In the hand-held vibrator of a treatment bed this link turns a crank's rotation into a plunger's 5 mm stroke, at up to 3,500 strokes a minute. One end holds a thin ball bearing of 21 mm outside diameter and 5 mm width, which circles with a 2.5 mm throw; the other swings on a 3 mm steel pin, 24 mm away, in a plunger slot 4.3 mm wide that reaches 5.5 mm beyond the pin. The motor can push with 44 N, or 120 N at peak, nobody will oil the mechanism, and 120 are needed a year.

The link swings only about 6° either way on its pin, so a second bearing is not worth its room. Phosphor bronze runs directly on the steel pin: 120 N on 3 × 4 mm is 10 MPa. It does not lubricate itself, though, and dry it would wear loose at this speed. Since nobody will oil it later, the small eye and the plunger's slot are packed with lithium grease at assembly, before the pin goes in. The grease is kept off the large eye and its bearing, where retaining compound would not hold on it. A comment at the eyes in the program calls for this grease.

At 4 mm thick, the link has 0.15 mm of play on each side in the plunger's slot. It is laser cut, and both eyes are then reamed, since a cut edge is too rough to run on or to seat a bearing.

The large eye is 21.02 mm, a slip fit for retaining compound. A press fit would squeeze the thin ring and take the bearing's play. About 3 mm of metal surrounds it. The small end has a 4 mm radius, which clears the slot's floor by 1.5 mm and leaves 2.5 mm beside the pin, where the peak load makes only 6 MPa.

The part in build123d (millimetres):

```python
"""Conrod."""

from collections import namedtuple
from math import atan2, cos, sin, sqrt
from build123d import *

CONROD_L = 24
CONROD_T = 4
THREAD_PITCH = {3: 0.5, 4: 0.7, 5: 0.8, 6: 1, 8: 1.25, 10: 1.5, 16: 2}
Z = Vector(0, 0, 1)
SIDES = (-1, 1)
HIGH = (Align.CENTER, Align.CENTER, Align.MAX)
Bore = namedtuple("Bore", "kind at way d depth blind sink", defaults=(False, 0))


def reamed(d, start, way, depth):
    return Bore("ream", Vector(start), way, d, depth)


def core_of(bore):
    """The drill under a hole, and how deep its full diameter goes."""
    if bore.kind != "tap":
        return bore.d, bore.depth
    pitch = THREAD_PITCH[bore.d]
    return round(bore.d - pitch + 0.01, 1), bore.depth + 3 * pitch * bore.blind


def drill(bores):
    """Cuts a piece's holes, with their countersinks and drill points, from the part being built."""
    for bore in bores:
        core, depth = core_of(bore)
        with Locations(Plane(bore.at, z_dir=-bore.way)):
            Cylinder(bore.d / 2, bore.depth, align=HIGH, mode=Mode.SUBTRACT)
            if bore.sink:
                Cone(bore.d / 2, bore.sink / 2, (bore.sink - bore.d) / 2, align=HIGH, mode=Mode.SUBTRACT)
            if bore.blind:
                Cylinder(core / 2, depth, align=HIGH, mode=Mode.SUBTRACT)
                with Locations((0, 0, -depth)):
                    Cone(0, core / 2, 0.3 * core, align=HIGH, mode=Mode.SUBTRACT)


def outline(points):
    """A sketch through corner points (x, y) or (x, y, radius)."""
    with BuildSketch() as sketch:
        with BuildLine():
            Polyline([p[:2] for p in points], close=True)
        make_face()
        for x, y, radius in (p for p in points if len(p) == 3):
            fillet(sketch.vertices().sort_by_distance((x, y, 0))[0], radius)
    face = sketch.face()
    return Sketch([face if face.normal_at().Z > 0 else -face])


def lug(radius, left, right):
    """A sketch: a boss round the origin, with flanks that run off tangent to two points; more corners may follow each."""
    def touch(point, other):
        middle, swing = atan2(point[1], point[0]), atan2(sqrt(point[0] ** 2 + point[1] ** 2 - radius**2), radius)
        both = [(radius * cos(middle + s * swing), radius * sin(middle + s * swing)) for s in SIDES]
        return min(both, key=lambda p: p[0] * other[0] + p[1] * other[1])

    with BuildSketch() as sketch:
        add(outline([touch(left[0], right[-1]), *left, *right, touch(right[-1], left[0])]))
        Circle(radius)
    return sketch.sketch


CRANK_SEAT = 21
CRANK_EYE = CRANK_SEAT + 0.02
# The small eye runs on its steel pin: pack it and the plunger's slot with lithium grease at assembly, and keep the grease off the bonded bearing
CONROD = [reamed(CRANK_EYE, (0, 0, CONROD_T), -Z, CONROD_T), reamed(3.03, (0, -CONROD_L, CONROD_T), -Z, CONROD_T)]

with BuildPart() as conrod:
    with BuildSketch():
        add(lug(13.5, [(-4, -CONROD_L)], [(4, -CONROD_L)]))
        with Locations((0, -CONROD_L)):
            Circle(4)
    extrude(amount=CONROD_T)
    drill(CONROD)

result = conrod.part
```
